Lower half of the waterproof electronics package in a small swimming robot. Sizes in mm: x aft from the robot's nose, y to starboard, z up from the keel at its stern.

- Ends at x = 18 and 121; the buzzer's cup may stand out to x = 16. The outer shell leaves a half width of 23.5 at x = 84.
- Lid: meets it at z = 42.5, with eight locating nibs 2 across. The joint is sealed from outside.
- Two cells, 14.5 x 50.5, at y = ±7.4, front at x = 52.2, z = 26.2, falling 5° aft; guard behind them, 2 thick.
- Board: underside z = 35.5, M2 screws at x = 43.5, y = ±9.5 and x = 109, y = ±8.
- Tail support on the rear face at z = 33.5: foot 21.5 x 14, spigot 6 across, M2 screws at y = ±8. It takes 20 N down, 50 aft.
- Buzzer 9 x 5 facing forward at z = 36.3; microphone 6 x 2.7 facing down at x = 46; probe 3 across to starboard at x = 36, z = 31.
- Ballast bar 8 x 23 at x = 92, y = −1.2, z = 12, falling 6.5° aft.
- M3 trim screw, rear face, z = 16.5.
- Five a year.

So many seats in one thin box, five times a year, point to a print. I use tough resin, open side up, and paint it to seal it.

Walls are 1 mm, to save weight. Round the top they thicken inward to a flat rim 2.4 mm wide, which gives the lid a seat and the sealant a floor.

Behind the tail support the rear wall grows to 6 mm. A downward knock pries the foot about its lower edge, so each screw pulls 20 × 50 / 7 / 2 = 71 N. A bonded insert 3 mm across and 4 long spreads that over 38 mm² of glue, at 1.9 MPa. The spigot's bore is 6.4 mm.

Ribs 1.2 mm thick cradle the cells on their slope, with stops at both ends. A notch in the ribs takes the bar. Four posts with inserts carry the board.

Buzzer and microphone each get a cup with a 1 mm deep seat that centres them, and room for potting round and over them, so a leaking capsule doesn't flood the box.

CAD program (FreeCAD, mm):

```python
"""Tub. Lower half of the waterproof package: a flat rim, cradles for cells and ballast, cups for buzzer and microphone, posts for the board, seat for the tail support."""

import math
import FreeCAD as App
import Part
from FreeCAD import Vector

HULL_ROWS = [
    (0, 0, 38, 38),
    (4, 5.6, 33, 43.5),
    (16, 11, 28, 48.5),
    (36, 17.5, 20, 54),
    (52, 22, 13, 56.5),
    (68, 24, 9, 59),
    (84, 25, 5.5, 61.5),
    (97, 23.4, 4, 63),
    (112, 17, 2.5, 64.5),
    (130, 11.5, 0.5, 65),
    (149, 10, 0, 65),
]
NOSE_R, LOFT_SECTIONS = 5, 30
PORT_D = 3.5
FIT, PLAY = 0.1, 0.3  # a side: in a seat that locates, and round what only needs room
TRIM_SCREW = 8
STERN_TRIM_Z = 16.5
TRIM_BOSS_D, TRIM_BOSS_L = 7, 10
PACK_INSET = 1.9
PACK_WALL = 1
PACK_FRONT, PACK_REAR = 18, 121
SPLIT_Z = 42.5
RIM_W, RIM_H = 2.4, 1.5  # the tub's rim
REAR_BLOCK, REAR_BLOCK_H = 6, 12.5  # the rear wall's pad behind the tail support
BUZZER_D, BUZZER_L, BUZZER_X, BUZZER_Z = 9, 5, 17, 36.3  # in a cup in the front wall, it sounds into the flooded nose
MIC_D, MIC_H, MIC_X, MIC_Z = 6, 2.7, 46, 21  # in a cup on the floor
MEMBRANE_T = 0.1  # closes a cup's port, with its adhesive ring
CUP_SEAT, CUP_GAP, CUP_COVER = 1, 0.5, 2  # depth of the seat that centres a capsule; potting round it and over its back
PROBE_D, PROBE_L, PROBE_X, PROBE_Y, PROBE_Z = 3, 6, 36, 10.5, 31  # water thermometer, bonded through the starboard wall; y of its inner end
PROBE_BOSS_D = 6
PROBE_DUCT_D = 2
CELL_D, CELL_L = 14.5, 50.5  # size 14500, at its largest
CELL_X, CELL_Y, CELL_Z, CELL_SLOPE = 52.2, 7.4, 26.2, 5  # they slope with the keel, to lie low
CRADLE_XS = (57, 82, 96)
RIB_T = 1.2
TAB_T = 0.2
GUARD_T = 1.8
KEEL_BAR_D, KEEL_BAR_L, KEEL_BAR_X, KEEL_BAR_Z, KEEL_SLOPE = 8, 23, 92, 12, 6.5
KEEL_BAR_Y = -1.2  # to port, to balance the probe and other weights to starboard
BOARD_X, BOARD_Z, BOARD_T = 75.5, 35.5, 1.2
BOARD_HOLES = [(x, side * y) for x, y in ((-32, 9.5), (33.5, 8)) for side in (1, -1)]
POST_D = 5.4
TAIL_Z = 33.5
FOOT_SCREW_Y = 8
SPIGOT_D = 6
M2 = 2
M3 = 3
SHORT_SCREW = 6
INSERT_L, INSERT_WALL = 4, 0.5  # brass thread inserts, bonded into the prints
TIP_ROOM = 0.8  # under a screw's tip
AFT = Vector(1, 0, 0)
TO_STARBOARD = Vector(0, 1, 0)
FAR = 300
CELL_AT = App.Placement(Vector(CELL_X, 0, CELL_Z), App.Rotation(Vector(0, 1, 0), CELL_SLOPE))
KEEL_BAR_AT = App.Placement(Vector(KEEL_BAR_X, KEEL_BAR_Y, KEEL_BAR_Z), App.Rotation(Vector(0, 1, 0), KEEL_SLOPE))


def oval(x, half, low, high):
    """An elliptical outline across X, as its upper and its lower half."""
    middle, rise, step = (low + high) / 2, (high - low) / 2, math.pi / 8
    out = 3 / (2 + math.cos(step))  # the inner poles lie this far out, for the spline to run on the ellipse
    poles = [(1, 0), (1, step / 3)]
    poles += [(out * math.cos(k * step), out * math.sin(k * step)) for k in range(1, 8)]
    poles += [(-1, step / 3), (-1, 0)]
    halves = []
    for way in (1, -1):
        curve = Part.BSplineCurve()
        curve.buildFromPolesMultsKnots(
            [Vector(x, way * half * u, middle + way * rise * v) for u, v in poles],
            [4] + [1] * 7 + [4],
            [k * step for k in range(9)],
            False,
            3,
        )
        halves.append(curve.toShape())
    return Part.Wire(halves)


def lofted(rows):
    """A smooth body through rows of x, half width, bottom and top."""
    return Part.makeLoft([oval(*row) for row in rows], True, False, False, 8)


def hull_body(inset=0):
    """The closed hull, its surface moved inward by inset. Its three sizes are faired over the root of x, which rounds the nose."""
    curve = Part.BSplineCurve()
    curve.interpolate(Points=[Vector(*row[1:]) for row in HULL_ROWS], Parameters=[math.sqrt(row[0]) for row in HULL_ROWS])
    fairing = curve.toShape()
    run = math.sqrt((HULL_ROWS[-1][0] + NOSE_R) ** 2 - NOSE_R**2)
    rows = []
    for k in range(LOFT_SECTIONS):
        x = math.hypot(run * (k + 0.3) / (LOFT_SECTIONS - 0.7), NOSE_R) - NOSE_R  # even steps along the skin
        sizes = tuple(fairing.valueAt(math.sqrt(x)))
        slopes = [rate / (2 * math.sqrt(x)) for rate in tuple(fairing.derivative1At(math.sqrt(x)))]
        shift = inset * math.sin(math.atan((2 * slopes[0] - slopes[1] + slopes[2]) / 4))
        rows.append((x + shift, *(size + slope * shift + way * inset * math.hypot(1, slope) for size, slope, way in zip(sizes, slopes, (-1, 1, -1)))))
    return lofted(rows)


def slab(x0=-FAR, x1=FAR, y0=-FAR, y1=FAR, z0=-FAR, z1=FAR):
    return Part.makeBox(x1 - x0, y1 - y0, z1 - z0, Vector(x0, y0, z0))


def insert_seat(thread, below):
    """The pocket of a thread insert: a lead-in, a shoulder to stop on, and room for the screw below it."""
    radius = thread / 2 + INSERT_WALL + FIT
    lead_in = Part.makeCone(radius, radius + 0.3, 0.3, Vector(0, 0, -0.3))
    return lead_in.multiFuse([
        Part.makeCylinder(radius, INSERT_L - 0.3, Vector(0, 0, -INSERT_L)),
        Part.makeCylinder(thread / 2 + 2 * FIT, below, Vector(0, 0, -INSERT_L - below)),
    ])


def package_body(inset=0):
    """The package's outside, or with an inset a body that far inside it."""
    return hull_body(PACK_INSET + inset).common(slab(PACK_FRONT + inset, PACK_REAR - inset))


def rim_plan(inset):
    """The package's outline at its seam, that far inside it."""
    seam = Part.makePlane(2 * FAR, 2 * FAR, Vector(-FAR, -FAR, SPLIT_Z))
    return seam.common(package_body(inset)).Faces[0]


def band_round(plan, low, high):
    """All that lies outside a plan at the seam, between two heights."""
    core = plan.translated(Vector(0, 0, -SPLIT_Z)).extrude(Vector(0, 0, 2 * SPLIT_Z))
    return slab(z0=low, z1=high).cut(core)


def cup_size(diameter, height):
    """Outer radius and depth of the cup for a sound capsule."""
    return diameter / 2 + CUP_GAP + PACK_WALL, MEMBRANE_T + height + CUP_COVER


def cup_room(diameter, height):
    """The inside of that cup, from its floor: a seat with a lead-in, and room for the potting."""
    seat, bore = diameter / 2 + 2 * FIT, diameter / 2 + CUP_GAP
    lead_in = bore - seat
    return Part.makeCylinder(seat, CUP_SEAT - lead_in).multiFuse([
        Part.makeCone(seat, bore, lead_in, Vector(0, 0, CUP_SEAT - lead_in)),
        Part.makeCylinder(bore, cup_size(diameter, height)[1] - CUP_SEAT, Vector(0, 0, CUP_SEAT)),
    ])


def in_pack(x, y, z):
    """A point measured from the middle of the cell pack's front end."""
    return CELL_AT.multVec(Vector(x, y, z))


def facing_aft(shape, x, y, z):
    """A shape with its Z axis turned aft and its origin moved to a point."""
    return shape.transformed(App.Placement(Vector(x, y, z), App.Rotation(Vector(0, 1, 0), 90)).toMatrix())


rim = band_round(rim_plan(RIM_W), SPLIT_Z - RIM_H, SPLIT_Z + RIM_H)
buzzer_room, mic_room = cup_room(BUZZER_D, BUZZER_L), cup_room(MIC_D, MIC_H)
(buzzer_r, buzzer_depth), (mic_r, mic_depth) = cup_size(BUZZER_D, BUZZER_L), cup_size(MIC_D, MIC_H)
post_seat, wall_seat = insert_seat(M2, SHORT_SCREW - BOARD_T - INSERT_L + TIP_ROOM), insert_seat(M2, TIP_ROOM)
trim_seat = insert_seat(M3, TRIM_SCREW - INSERT_L + TIP_ROOM)

ribs = [slab(x - RIB_T / 2, x + RIB_T / 2, z1=CELL_Z) for x in CRADLE_XS]
front, rear = in_pack(0, 0, -CELL_D / 2).x - PLAY, in_pack(CELL_L + TAB_T + GUARD_T + PLAY, 0, 0)
ribs.append(slab(front - RIB_T, front, z1=CELL_Z))  # the cells' stops
ribs.append(slab(rear.x, rear.x + 1.5 * RIB_T, z1=rear.z))

# the cells, open upward
cell_r = CELL_D / 2 + FIT
side = CELL_Y + cell_r
ridge_z = -CELL_D / 4  # blunts the ridge between the cells
ridge_y = CELL_Y - math.sqrt(cell_r**2 - ridge_z**2)
cell_outline = Part.Wire([
    Part.Arc(Vector(0, -side, 0), Vector(0, -CELL_Y, -cell_r), Vector(0, -ridge_y, ridge_z)).toShape(),
    Part.LineSegment(Vector(0, -ridge_y, ridge_z), Vector(0, ridge_y, ridge_z)).toShape(),
    Part.Arc(Vector(0, ridge_y, ridge_z), Vector(0, CELL_Y, -cell_r), Vector(0, side, 0)).toShape(),
    *Part.makePolygon([Vector(0, side, 0), Vector(0, side, CELL_D), Vector(0, -side, CELL_D), Vector(0, -side, 0)]).Edges,
])
cells = Part.Face(cell_outline).extrude(Vector(CELL_L, 0, 0)).transformed(CELL_AT.toMatrix())

# the keel bar, open upward
bar_r = KEEL_BAR_D / 2 + 2 * FIT
bar_x = -KEEL_BAR_L / 2 - RIB_T
bar_outline = Part.Wire([
    Part.Arc(Vector(bar_x, -bar_r, 0), Vector(bar_x, 0, -bar_r), Vector(bar_x, bar_r, 0)).toShape(),
    *Part.makePolygon([Vector(bar_x, bar_r, 0), Vector(bar_x, bar_r, CELL_Z), Vector(bar_x, -bar_r, CELL_Z), Vector(bar_x, -bar_r, 0)]).Edges,
])
keel_bar = Part.Face(bar_outline).extrude(Vector(KEEL_BAR_L + RIB_T, 0, 0)).transformed(KEEL_BAR_AT.toMatrix())

cradles = ribs[0].multiFuse(ribs[1:]).cut(cells).cut(keel_bar)

added = []
for x, y in BOARD_HOLES:
    added.append(Part.makeCylinder(POST_D / 2, BOARD_Z, Vector(BOARD_X + x, y, 0)))
    y0, y1 = (y, y + 3 * POST_D) if y > 0 else (y - 3 * POST_D, y)
    added.append(slab(BOARD_X + x - RIB_T / 2, BOARD_X + x + RIB_T / 2, y0, y1, 0, BOARD_Z))
added.append(slab(x0=PACK_REAR - REAR_BLOCK, z0=TAIL_Z - REAR_BLOCK_H / 2, z1=TAIL_Z + REAR_BLOCK_H / 2))
added.append(rim)
added.append(Part.makeCylinder(mic_r, MIC_Z, Vector(MIC_X, 0, mic_depth)))
added.append(Part.makeCylinder(PROBE_BOSS_D / 2, 2 * PROBE_L, Vector(PROBE_X, PROBE_Y - PACK_WALL, PROBE_Z), TO_STARBOARD))
added.append(Part.makeCylinder(TRIM_BOSS_D / 2, TRIM_BOSS_L, Vector(PACK_REAR - TRIM_BOSS_L, 0, STERN_TRIM_Z), AFT))
fittings = cradles.multiFuse(added)

room = package_body(PACK_WALL).cut(fittings)
tub = package_body().cut(room).cut(slab(z0=SPLIT_Z))
tub = tub.fuse(Part.makeCylinder(buzzer_r, PACK_WALL + buzzer_depth, Vector(BUZZER_X - PACK_WALL, 0, BUZZER_Z), AFT))

bore = SPIGOT_D / 2 + 2 * FIT
pockets = [
    mic_room.translated(Vector(MIC_X, 0, MIC_Z)),
    Part.makeCylinder(PORT_D / 2, MIC_Z, Vector(MIC_X, 0, 0)),
    facing_aft(buzzer_room, BUZZER_X, 0, BUZZER_Z),
    Part.makeCylinder(PORT_D / 2, PACK_WALL, Vector(BUZZER_X - PACK_WALL, 0, BUZZER_Z), AFT),
    *[post_seat.translated(Vector(BOARD_X + x, y, BOARD_Z)) for x, y in BOARD_HOLES],
    Part.makeCylinder(PROBE_D / 2 + FIT, PROBE_L, Vector(PROBE_X, PROBE_Y, PROBE_Z), TO_STARBOARD),
    Part.makeCylinder(PROBE_DUCT_D / 2, PACK_WALL, Vector(PROBE_X, PROBE_Y - PACK_WALL, PROBE_Z), TO_STARBOARD),
    facing_aft(trim_seat, PACK_REAR, 0, STERN_TRIM_Z),
    Part.makeCylinder(bore, REAR_BLOCK - 0.3, Vector(PACK_REAR - REAR_BLOCK, 0, TAIL_Z), AFT),
    Part.makeCone(bore, bore + 0.3, 0.3, Vector(PACK_REAR - 0.3, 0, TAIL_Z), AFT),
    facing_aft(wall_seat, PACK_REAR, FOOT_SCREW_Y, TAIL_Z),
    facing_aft(wall_seat, PACK_REAR, -FOOT_SCREW_Y, TAIL_Z),
]
for pocket in pockets:
    tub = tub.cut(pocket)

result = tub.removeSplitter()
Part.show(result)
```
